We need the uprights of a child-sized robot, 40 a year. Two of them stand side by side, and one design must serve left and right.

Each stands between a 4 mm base plate and a 4 mm top plate, 616 mm apart. Both plates have two holes for M5 on the post's middle line, 10 mm in front of and behind its centre. Trays lie against its front and back, on planes 40 mm apart; brackets lie against its outer side, 10 mm from the centre. All are held by M5 screws, and the electronics people still want to shift their heights.

Once set, these heights above the top of the base plate must repeat from robot to robot without measuring: 226 mm on the front, 215, 434 and 571 mm on the back, and 546 mm on the outer side, 10 mm ahead of centre. A push on the screen puts 27 N m, fore and aft, on each foot.

Heights that may still move call for slots, not drilled holes, so I take stock 20 x 40 mm aluminium profile with 6 mm slots. Its section already fits between the trays' planes, and M5 slot nuts hold the trays and brackets. The shop only saws it, taps its ends and drills a few holes for pins.

The profile's two cores lie 20 mm apart, in line with the plates' holes. Each is tapped M5, 15 mm deep, at both ends. If the foot tips about its edge, the two screws stand 30 and 10 mm from it, and 27 N m pulls the further one with about 0.8 kN, which that depth of thread holds.

Slot nuts alone would let a tray slide up or down at assembly. Five 4 mm holes therefore take pressed dowels, one at each height that must repeat. The side hole goes right through the 20 mm width, so the same post gives an outer dowel on the left or on the right.

The model, in CadQuery:

```python
"""Post."""

import cadquery as cq

PLATE = 4
PITCH = {3: 0.5, 4: 0.7, 5: 0.8}
CHASSIS_Z = 40
DECK_Z = CHASSIS_Z + PLATE
POST_Y = 22
POST_W = 20
POST_D = 40
POST_H = 616
POST_THREAD = 15
POST_CORES = (POST_Y - POST_W / 2, POST_Y + POST_W / 2)
T_SLOT = [(3.1, 0), (3.1, 1.8), (5.5, 1.8), (5.5, 3.4), (2.8, 6.1)]  # slot 6: half width, depth
DOWEL_D = 4
FRONT_DOWEL_Z, SIDE_DOWEL, BACK_DOWEL_Z = 270, (POST_CORES[0], 590), {"panel": 259, "tray": 478, "beam": 615}  # dowels in the posts set each plate's height; these heights are above the floor, and the post's foot, z = 0 of the solid, stands at DECK_Z


def post_section():
    """20 x 40 profile, slot 6: its outline and its middle void."""
    void = [(8, -2.5), (8, 2.5), (5.5, 2.5), (2.5, 5.5), (-2.5, 5.5), (-5.5, 2.5), (-8, 2.5), (-8, -2.5), (-5.5, -2.5), (-2.5, -5.5), (2.5, -5.5), (5.5, -2.5)]
    profile = (
        cq.Workplane("XY")
        .rect(POST_W, POST_D)
        .extrude(POST_H)
        .edges("|Z")
        .chamfer(1)
        .cut(cq.Workplane("XY").polyline(void).close().extrude(POST_H))
    )
    groove = [(-w, -d) for w, d in T_SLOT] + [(w, -d) for w, d in T_SLOT[::-1]]
    slot = cq.Workplane("XY").polyline(groove).close().extrude(POST_H)
    for x, y, angle in [
        (0, POST_D / 2, 0),
        (0, -POST_D / 2, 180),
        (POST_W / 2, -POST_W / 2, -90),
        (POST_W / 2, POST_W / 2, -90),
        (-POST_W / 2, -POST_W / 2, 90),
        (-POST_W / 2, POST_W / 2, 90),
    ]:
        profile = profile.cut(slot.rotate((0, 0, 0), (0, 0, 1), angle).translate((x, y, 0)))
    return profile


def tapped(body, end, points, d, depth):
    """Blind threads under a plane, with the tap drill three pitches deeper."""
    return (
        body.faces(end)
        .workplane(origin=(0, 0, 0))
        .pushPoints(points)
        .cboreHole(d - PITCH[d], d, depth, depth + 3 * PITCH[d])
    )


post = post_section()
for end in ("<Z", ">Z"):
    post = tapped(post, end, [(0, y - POST_Y) for y in POST_CORES], 5, POST_THREAD)

front_dowel = cq.Workplane("XZ").center(0, FRONT_DOWEL_Z - DECK_Z).circle(DOWEL_D / 2).extrude(POST_D / 2)
side_dowel = (
    cq.Workplane("YZ")
    .center(SIDE_DOWEL[0] - POST_Y, SIDE_DOWEL[1] - DECK_Z)
    .circle(DOWEL_D / 2)
    .extrude(POST_W / 2, both=True)
)
back_dowels = (
    cq.Workplane("XZ")
    .pushPoints([(0, z - DECK_Z) for z in BACK_DOWEL_Z.values()])
    .circle(DOWEL_D / 2)
    .extrude(-POST_D / 2)
)

result = post.cut(front_dowel).cut(side_dowel).cut(back_dowels)
```
